Two equal shells, upper and lower, close round the lens unit of a tilting camera and make it look like a ball. With the ball's centre as origin and x along the tilt axis, they screw to a cradle whose sides are at x = ±23, with M3 threads at y = ±17.5, z = ±7. Arms stand at x = ±27, with 24 mm bosses round the axis that reach in to ±24. A 46 mm round lens bezel faces -y, its glass 50 mm from the centre, and the floor beneath is 51 mm away. On the -x side a 3 mm stop pin leaves the cradle 16.5 mm straight below the axis. The shells carry no load and turn by 120°. 24 are made a year.

Nothing loads the shells, so they can be light: 2 mm of PA12, sintered from powder and tumbled smooth. That needs no mould for 24 a year, and the pads inside cost nothing extra.

The skin has a 50 mm radius, flush with the glass and 1 mm clear of the floor. Flat sides at ±26.4 mm leave 0.6 mm to each arm. Since the cradle is narrower, four pads 9 mm wide reach 3.4 mm inward to it, and countersunk M3 screws go through them, so no head rubs on an arm.

Each half has half of the front opening, 47 mm across for the 46 mm bezel, and half of a 26 mm hole in either side for the bosses. A 4 mm notch on one side lets the stop pin through. The upper shell turned over about the lens's axis is the lower one, and its notch then lies at the pin; so one shape serves for both, and the upper half's notch is simply unused.

The part in CadQuery (millimetres):

```python
"""Ball shell."""

import cadquery as cq

CLEAR = {2: 2.4, 2.5: 2.9, 3: 3.4, 5: 5.5}  # clearance holes, ISO 273
SINK = {2.5: 5.6, 3: 6.72}  # countersinks, ISO 10642
WALL = 2
HEAD_R = 50
BALL_HALF = 26.4
WINDOW_R = 23.5
CRADLE_HALF = 23
BALL_SCREW_Y = 17.5
BALL_SCREW_Z = 7
BALL_HOLE_D = 26
TILT_PIN_R = 16.5
ARC_W = 4

size = 4 * HEAD_R
room = (
    cq.Workplane("XY")
    .sphere(HEAD_R - WALL)
    .rotate((0, 0, 0), (0, 1, 0), 90)
    .intersect(cq.Workplane("XY").box(2 * (BALL_HALF - WALL), size, size))
)
shell = (
    cq.Workplane("XY")
    .sphere(HEAD_R)
    .rotate((0, 0, 0), (0, 1, 0), 90)
    .intersect(cq.Workplane("XY").box(2 * BALL_HALF, size, size, centered=(True, True, False)))
    .cut(room)
)

screws = [(-BALL_SCREW_Y, 0), (BALL_SCREW_Y, 0)]
for side in (-1, 1):  # pads that bear on the cradle
    plane = cq.Plane(origin=(side * BALL_HALF, 0, BALL_SCREW_Z), xDir=(0, 1, 0), normal=(side, 0, 0))
    shell = (
        shell.copyWorkplane(cq.Workplane(plane))
        .pushPoints(screws)
        .circle(4.5)
        .extrude(-(BALL_HALF - CRADLE_HALF))
        .pushPoints(screws)
        .cskHole(CLEAR[3], SINK[3], 90, depth=BALL_HALF - CRADLE_HALF)
    )

ball_hole = cq.Workplane("YZ").circle(BALL_HOLE_D / 2).extrude(BALL_HALF, both=True)
# the tilt pin passes this notch in the lower half
notch = cq.Workplane("YZ").slot2D(2 * TILT_PIN_R + ARC_W, ARC_W, 90).extrude(BALL_HALF)
window = cq.Workplane("XZ").circle(WINDOW_R).extrude(HEAD_R)

result = shell.cut(ball_hole).cut(notch).cut(window)
```
